This hub carries a concrete mixer's drum on a fixed axle, which enters from below. Heights are from the hub's lower face.

It turns on two sealed 6007 bearings (35 × 62 × 14 mm), from 8 to 22 and from 82 to 96 mm, with a 60 mm spacer between their outer rings. A standard circlip for a 62 mm bore goes under the lower one. The axle ends at 97 mm.

The drum's base rests on the hub at 12 mm height. It is 5.5 mm thick in all, with a 78.4 mm centre hole and eight 9 mm holes on a 160 mm circle for M8 bolts from above. Everything above the base stands in wet concrete.

At worst the weight of 2,350 N acts sideways at 302 mm height, which puts 9.1 kN on the upper bearing. The load keeps its direction while the hub turns. 3,000 a year.

A flange, a barrel and a closed top in one piece suit a sand casting in iron, with the seats turned afterwards. The closed top, 7 mm thick, keeps slurry from the bearings without a seal.

The load stands still while the hub turns, so the outer rings would creep in a loose bore. The seats are 61.98 mm for a press fit, and the bore between them is relieved to 62.4 mm, so the upper bearing is pressed hard only through the lower seat and into its own. A shoulder above it at 96 mm takes the drum's weight.

The flange is 180 mm across and 12 mm thick, with eight tapped M8 holes. A 78 mm register as high as the base is thick centres the drum. The circlip's groove lies within the flange, where there is most metal.

Above it the barrel is 74 mm across. The upper bearing bends it with 9,100 × 0.0675 = 615 N·m, or about 30 MPa.

The part in OpenSCAD (millimetres):

```openscad
// Drum hub.

$fn = 96;

shell_t = 1.5;
doubler_t = 4;
big_od = 62;
big_w = 14;
big_gap = 60;
hub_flange_d = 180;
hub_flange_t = 12;
hub_d = 74;
hub_h = 107;
hub_pcr = 80;
hub_bolts = 8;
register_d = 78;  // centres the bowl on the hub
register_h = shell_t + doubler_t;
big_seat = big_od - 0.02;
big_relief_d = big_od + 0.4;
big_ramp = 5;
big_low = 8;  // lower bearing above the hub's mouth
big_top = big_low + 2 * big_w + big_gap;
big_groove_d = 65;  // DIN 472 groove for 62
big_groove_w = 2.15;
hub_recess_d = 54;

hub_floor = big_top + 4;
big_relief = [
    [big_seat, big_low + big_w + 1],
    [big_relief_d, big_low + big_w + 1 + big_ramp],
    [big_relief_d, big_top - big_w - 1 - big_ramp],
    [big_seat, big_top - big_w - 1]
];

seat = big_seat / 2;
groove = big_groove_d / 2;
register = hub_flange_t + register_h;

floor_r = hub_recess_d / 2 - 0.2;
floor_fillet = 2;
eps = 0.01;

// Rounded corner between the recess floor and its slightly tapered wall
function floor_arc(r, steps = 24) =
    let (
        lean = atan((hub_recess_d / 2 - floor_r) / (hub_floor - big_top)),
        x = floor_r - r * (1 - sin(lean)) / cos(lean),
        z = hub_floor - r
    )
    [for (i = [0:steps])
        let (a = 90 + (lean - 90) * i / steps)
        [x + r * cos(a), z + r * sin(a)]];

module hub_profile() {
    polygon([
        [seat + 1, 0],
        [hub_flange_d / 2, 0],
        [hub_flange_d / 2, hub_flange_t],
        [register_d / 2, hub_flange_t],
        [register_d / 2, register],
        [hub_d / 2, register + register_d - hub_d],
        [hub_d / 2, hub_h - 3],
        [hub_d / 2 - 3, hub_h],
        [0, hub_h],
        [0, hub_floor],
        each floor_arc(floor_fillet),
        [hub_recess_d / 2, big_top],
        [seat, big_top],
        for (i = [len(big_relief) - 1:-1:0]) [big_relief[i][0] / 2, big_relief[i][1]],
        [seat, big_low],
        [groove, big_low],
        [groove, big_low - big_groove_w],
        [seat, big_low - big_groove_w],
        [seat, 1]
    ]);
}

module hub() {
    difference() {
        rotate_extrude($fn = 360) hub_profile();

        for (i = [0:hub_bolts - 1])
            rotate([0, 0, i * 360 / hub_bolts])
                translate([hub_pcr, 0, -eps])
                    cylinder(d = 8, h = hub_flange_t + 2 * eps);  // M8
    }
}

hub();
```
